This part holds the driven end of a 16 mm ball screw in a linear axis. Sizes run from the screw's axis and from the part's front, which faces the moving carriage.

- Hold two angular contact bearings, 12 x 28 x 8 mm, side by side. A clamp plate behind them has screws at ±14.5 mm across and ±13 mm high.
- Stand on a floor 30 mm below the axis. The floor has holes for M5 screws at ±12 mm and two 4 mm pins, 5 mm proud, on the centreline; both sets lie 12.5 and 34.7 mm behind the front.
- Take 2,160 N of thrust either way.
- Back a rubber stop ring, 26 mm outside and 18 mm bore, that pushes with up to 3.5 kN in a crash. The screw then pulls the bearings the other way with about 1.9 kN.
- When the ring is squeezed, a carriage pocket 42 mm wide with 6.5 mm corner radii closes to 2.8 mm from the front. Its roof is 19 mm above the axis. Guide blocks 13 mm high pass 4.3 mm beyond the front. Two guide rails, 7 mm high and 36 mm apart, always reach 4.5 mm beyond the front.
- 600 a year, used dry and indoors.

Thrust 30 mm above the floor tips the block with 65 N m. I therefore run a 10 mm thick foot 22 mm out behind the bearing head. The worst M5 screw then sees about 1.05 kN; the front pair alone, under a block without a foot, would see about 4.5 kN each. A crash leaves 3.5 - 1.9 = 1.6 kN, which tips the block less.

The block is milled from 6061-T6 bar. The 28 mm seat is bored from the rear against a 4 mm shoulder, and is 15.7 mm deep so that the bearings stand 0.3 mm proud for the clamp plate. A 24 mm relief keeps the inner ring off the shoulder.

The head is 40 mm wide and rises 18 mm above the axis, 1 mm inside the pocket on each side and at the roof. A 2 mm chamfer round the front clears the pocket's corner radii. A notch 5 mm deep and 13.5 mm high clears the rail ends by 0.5 mm and lets the guide blocks in. The rubber ring sits in a recess 1 mm deep.

One pin hole is round and the other a slot, which absorbs differences in pin distance.

The model, in CadQuery:

```python
"""Bearing block 16."""

import cadquery as cq

PITCH = {3: 0.5, 5: 0.8}
LEAD_IN = 0.4
SLIP = 0.02
BEARING_D, BEARING_WIDTH = 28, 8
BUMPER_D, SPACER_BORE = 26, 18
BLOCK_WIDTH, BLOCK_TOP = 40, 18
SHOULDER = 4
FOOT = 22
BLOCK_SCREW = 5
BLOCK_GAUGE = 24
RETAINER_HOLES = (14.5, 13)
RETAINER_BORE = 24
CHIN = 5
FRONT = 12.5
BLOCK_AXIS = 30
BLOCK_FOOT = 10
BUMPER_SUNK = 1
FLOAT = 0.5
CHIN_HEIGHT, BLOCK_CHAMFER = 13.5, 2  # the bearing block makes room for guide blocks and pocket corners as its bumper gives
NIP = 0.3
INSIDE_R = 3
BLOCK_DOWEL = 4
DOWEL_LENGTH = 10
DOWEL_FLOAT = 0.5  # a piece goes onto two dowels with a reamed hole and a slot, which has this room each way for their distance

head = SHOULDER + 2 * BEARING_WIDTH - NIP
foot = head + FOOT - 7


def block(xs, ys, zs):
    """A box between two values on each axis."""
    return (
        cq.Workplane("XY")
        .box(xs[1] - xs[0], ys[1] - ys[0], zs[1] - zs[0], centered=False)
        .translate((xs[0], ys[0], zs[0]))
    )


def blind_taps(plane, points, d, depth):
    """Threaded holes with their deeper tapping drill holes."""
    threads = plane.pushPoints(points).circle(d / 2).extrude(depth)
    drilled = plane.pushPoints(points).circle((d - PITCH[d]) / 2).extrude(depth + 2 * PITCH[d])
    return threads.union(drilled)


across = -BLOCK_WIDTH / 2, BLOCK_WIDTH / 2
housing = (
    block(across, (0, head), (-BLOCK_AXIS, BLOCK_TOP))
    .edges("|Y and >Z")
    .fillet(INSIDE_R)
    .union(block(across, (0, head + FOOT), (-BLOCK_AXIS, BLOCK_FOOT - BLOCK_AXIS)))
    .faces("<Y")
    .edges()
    .chamfer(BLOCK_CHAMFER)
    .cut(block(across, (0, CHIN), (-BLOCK_AXIS, CHIN_HEIGHT - BLOCK_AXIS)))
)

# front and foot screws
underside = cq.Workplane("XY", origin=(0, 0, -BLOCK_AXIS))
gauge = BLOCK_GAUGE / 2
housing = housing.cut(blind_taps(underside, [(-gauge, FRONT), (gauge, FRONT)], BLOCK_SCREW, 11))
housing = housing.cut(
    underside.pushPoints([(-gauge, foot), (gauge, foot)]).circle(BLOCK_SCREW / 2).extrude(BLOCK_FOOT)
)

# dowels
dowel_depth = DOWEL_LENGTH / 2 + 1
reamed = underside.center(0, FRONT)
housing = housing.cut(reamed.circle(BLOCK_DOWEL / 2).extrude(dowel_depth))
housing = housing.cut(reamed.circle(BLOCK_DOWEL / 2 + LEAD_IN).extrude(LEAD_IN, taper=45))

slot = underside.center(0, foot)
slot_width = BLOCK_DOWEL + SLIP
mouth_width = slot_width + 2 * LEAD_IN
housing = housing.cut(slot.slot2D(2 * DOWEL_FLOAT + slot_width, slot_width, 90).extrude(dowel_depth))
housing = housing.cut(slot.slot2D(2 * DOWEL_FLOAT + mouth_width, mouth_width, 90).extrude(LEAD_IN, taper=45))

# retainer screws
x, z = RETAINER_HOLES
rear = cq.Workplane("XZ", origin=(0, head, 0))
housing = housing.cut(blind_taps(rear, [(-x, -z), (-x, z), (x, -z), (x, z)], 3, 6))

# bumper, spacer, inner ring and bearings
bumper_r = (BUMPER_D + 0.2) / 2
bore = (
    cq.Workplane("XY")
    .polyline([
        (0, 0),
        (bumper_r, 0),
        (bumper_r, BUMPER_SUNK),
        (SPACER_BORE / 2, BUMPER_SUNK),
        (SPACER_BORE / 2, SHOULDER - FLOAT),
        (RETAINER_BORE / 2, SHOULDER - FLOAT),
        (RETAINER_BORE / 2, SHOULDER),
        (BEARING_D / 2, SHOULDER),
        (BEARING_D / 2, head - LEAD_IN),
        (BEARING_D / 2 + LEAD_IN, head),
        (0, head),
    ])
    .close()
    .revolve(360, (0, 0, 0), (0, 1, 0))
)

result = housing.cut(bore)
```
